Measured from the wheel's lower face, on its own axis:
- The wheel takes the drive from a servo motor's pinion and hands it to a smaller steel pinion on the same axis.
- Driver: 11 teeth, module 0.3, 20 degrees, shift +0.45, centres 9 mm, reduction 49:11, present from -0.4 to 1.6 mm.
- Steel pinion: pressed in from above. Its lowest 1 mm is a stub with 11 teeth of the same form, turned down to 3.6 mm and with roots at 2.82 mm. It must not slip.
- The steel pinion runs on a fixed pin; a fixed brass bush, 7 mm across and 0.05 mm below the datum, stops both endwise.
- Load 0.057 N m at stall, reversing; up to 3,700 rpm, greased.
- Room: another wheel turns at 1.35 mm above the datum, and a shaft stands 7.8 mm from the axis.
- Quantity: 20,000 a year.

Torque over radius gives 0.057 N m / 7.35 mm, about 8 N on the teeth. On a 1 mm face at module 0.3 that is 26 MPa. Even five times that, for tooth shape and fillet, is far below what 7075-T6 stands. Aluminium also keeps this fast, often reversed wheel light.

It is a plain disc, turned from bar and hobbed. 49 teeth with a shift of -0.45 make it 15.03 mm over the tips, which leaves nearly 0.3 mm to the neighbouring shaft. The 1 mm face fits under the next wheel with 0.35 mm to spare.

The hole is broached to the stub's own tooth form, so eleven teeth carry the torque instead of friction. It is 0.01 mm tight a side on flanks and tips and free at the roots, where a tight fit would only fight the others. A 90 degree countersink on the upper face leads the stub in.

The model, in build123d:

```python
"""First wheel. A flat wheel with a serrated hole for its pinion"""

from collections import namedtuple
from math import acos, cos, pi, radians, sin, sqrt, tan
from build123d import *

EDGE = 0.2  # broken edges
PLAY = 0.05
PRESS = 0.01  # interference in metal, a side
Gear = namedtuple("Gear", "module teeth shift")
PRESSURE_ANGLE = 20
PINION_LASH, WHEEL_LASH, FINE_WHEEL_LASH = 0.01, 0.03, 0.05  # taken off the teeth: 0.05 on this wheel and 0.01 on its driver give 0.06 of backlash
PINION_FILLET, WHEEL_FILLET = 0.3, 0.5  # radii at the roots, in modules
WHEEL_1 = Gear(0.3, 49, -0.45)
PINION_1, WHEEL_2 = Gear(0.3, 11, 0.45), Gear(0.3, 49, -0.45)
STUB_1 = 3.6  # the teeth, turned down to this, key the first pinion in its soft wheel
FACE_1 = 1


def level(z):
    return Plane.XY.offset(z)


def polar(r, angle):
    return r * cos(angle), r * sin(angle)


def tip_d(gear):
    return gear.module * (gear.teeth + 2 + 2 * gear.shift)


def root_d(gear):
    return gear.module * (gear.teeth - 2.5 + 2 * gear.shift)


def lash(gear):
    if gear in (WHEEL_1, WHEEL_2):
        return FINE_WHEEL_LASH
    return PINION_LASH if gear.shift > 0 else WHEEL_LASH


def half_tooth(gear, r):
    """Half the angle that a tooth takes at radius r; below the base circle the flank is radial."""
    pressure = radians(PRESSURE_ANGLE)
    roll = acos(min(1, gear.module * gear.teeth / 2 * cos(pressure) / r))
    return (pi / 2 + 2 * gear.shift * tan(pressure) - lash(gear) / gear.module) / gear.teeth + tan(pressure) - pressure - tan(roll) + roll


def root_fillet(gear):
    """The fillet between flank and root circle: its radius, and the radius of the gear at which it leaves the flank."""
    radius = gear.module * (PINION_FILLET if gear.shift > 0 else WHEEL_FILLET)
    centre, base = root_d(gear) / 2 + radius, gear.module * gear.teeth / 2 * cos(radians(PRESSURE_ANGLE))
    unwound = sqrt(max(centre ** 2 - base ** 2, radius ** 2)) - radius
    return radius, sqrt(centre ** 2 - radius ** 2 - 2 * radius * unwound)


def gear_sketch(gear):
    """Involute teeth, the first on +x; each flank runs into the root circle on a tangent fillet."""
    tip, root, pitch = tip_d(gear) / 2, root_d(gear) / 2, 2 * pi / gear.teeth
    radius, foot = root_fillet(gear)
    radii = [foot + (tip - foot) * (k / 6) ** 2 for k in range(7)]
    at_foot, at_tip = half_tooth(gear, foot), half_tooth(gear, tip)
    at_root = at_foot + acos((foot ** 2 + (root + radius) ** 2 - radius ** 2) / (2 * foot * (root + radius)))
    with BuildSketch() as teeth:
        with BuildLine():
            for middle in (k * pitch for k in range(gear.teeth)):
                RadiusArc(polar(root, middle - at_root), polar(foot, middle - at_foot), radius)
                Spline([polar(r, middle - half_tooth(gear, r)) for r in radii])
                ThreePointArc(polar(tip, middle - at_tip), polar(tip, middle), polar(tip, middle + at_tip))
                Spline([polar(r, middle + half_tooth(gear, r)) for r in radii[::-1]])
                RadiusArc(polar(foot, middle + at_foot), polar(root, middle + at_root), radius)
                ThreePointArc(polar(root, middle + at_root), polar(root, middle + pitch / 2), polar(root, middle + pitch - at_root))
        make_face()
    return teeth.sketch


def serration(pinion, stub):
    """Corners of the broached hole that takes a pinion's stub: tight on the flanks and tips, free at the roots."""
    inner, outer = root_d(pinion) / 2 + 2 * PLAY, stub / 2 - PRESS
    flank = [(r, half_tooth(pinion, r) - PRESS / r) for r in (inner, (inner + outer) / 2, outer)]
    tooth = [(r, -half) for r, half in flank] + [(outer, 0)] + flank[::-1]
    return [polar(r, 2 * pi * k / pinion.teeth + angle) for k in range(pinion.teeth) for r, angle in tooth]


with BuildPart() as wheel:
    extrude(gear_sketch(WHEEL_1), amount=FACE_1)
    with BuildSketch():
        Polygon(*serration(PINION_1, STUB_1), align=None)
    extrude(amount=FACE_1, mode=Mode.SUBTRACT)
    with Locations(level(FACE_1)):
        CounterSinkHole(root_d(PINION_1) / 2, (STUB_1 + EDGE) / 2, FACE_1, 90)

result = wheel.part
```
